A floor sweeper's litter box hangs behind the brush hood and is pulled out to the left for emptying. This part, fixed on the hood, guides it and holds it up.

Heights are from the hood's flat roof, which is 824 mm wide and 107 mm deep.

- The box has a 2 mm top plate that slides on the roof. On it sits a runner, 30 mm wide and 15 mm high, centred 64 mm ahead of the roof's rear edge. The plate's front edge is flush with the runner's; rearward it runs on to the box.
- The full box weighs about 15 kg, centred some 55 mm behind the roof's edge, so the runner lifts. Allow three times that for bumps.
- One hand knob with an M6 stud, 27 mm from the roof's left end, clamps the runner. It screws into an M6 weld nut, a separate piece that is welded on top of the guide.
- Hoses pass 26 mm above the roof.
- Wet grit, detergent.
- 300 a year.

The box tips about the hood's rear edge, so the guide has to hold the runner down: 3 × 150 × 55 / 64 = about 390 N upward.

A channel over the runner does that. It is bent from 2 mm stainless 304 and is 820 mm long. Its front leg is 20 mm high and stands on the roof, where it is welded. The rear leg is only 16 mm high. It ends 4 mm above the roof, so the box's 2 mm top plate passes under it with 2 mm to spare.

Inside, the channel is 32 mm wide and leaves 1 mm beside and above the runner, room for grit. The lift bends the web about the front leg, with a 17 mm lever: about 12 MPa over the full length. The top is 20 mm above the roof, under the hoses. A 6.6 mm hole, 25 mm from the channel's left end, passes the knob's stud; the weld nut sits over it and takes the thread.

The part in CadQuery (millimetres):

```python
"""Hopper guide. The hood's roof lies at z = 258 and its rear edge at y = 797; x = 0 is the hood's middle, +x is left and -y is ahead."""

import cadquery as cq

HOOD_X = 412
THROAT_TOP = 258
HOPPER_TOP_T = 2
RUNNER, RUNNER_Y, GUIDE_T, GUIDE_PLAY, HOPPER_KNOB_X = (30, 15, 1.5), 733, 2, 1, 385  # the hopper slides out to the left, hanging in a guide on the hood
BEND_R = 2  # inside radius

RUNNER_TOP = THROAT_TOP + HOPPER_TOP_T + RUNNER[1]

half, top = RUNNER[0] / 2 + GUIDE_PLAY + GUIDE_T, RUNNER_TOP + GUIDE_PLAY + GUIDE_T
rear, front = RUNNER_Y + half, RUNNER_Y - half
outer_r = BEND_R + GUIDE_T

# the section of the bent sheet, along the hood's width
guide = (
    cq.Workplane("YZ", origin=(-(HOOD_X - 2), 0, 0))
    .moveTo(rear, top - 16)
    .lineTo(rear, top - outer_r)
    .tangentArcPoint((-outer_r, outer_r))
    .lineTo(front + outer_r, top)
    .tangentArcPoint((-outer_r, -outer_r))
    .lineTo(front, THROAT_TOP)
    .lineTo(front + GUIDE_T, THROAT_TOP)
    .lineTo(front + GUIDE_T, top - outer_r)
    .tangentArcPoint((BEND_R, BEND_R))
    .lineTo(rear - outer_r, top - GUIDE_T)
    .tangentArcPoint((BEND_R, -BEND_R))
    .lineTo(rear - GUIDE_T, top - 16)
    .close()
    .extrude(2 * (HOOD_X - 2))
)

# the hole for the hopper's lock
guide = guide.cut(
    cq.Workplane("XY", origin=(HOPPER_KNOB_X, RUNNER_Y, top - GUIDE_T))
    .circle(6.6 / 2)
    .extrude(GUIDE_T + 1)
)

result = guide
```
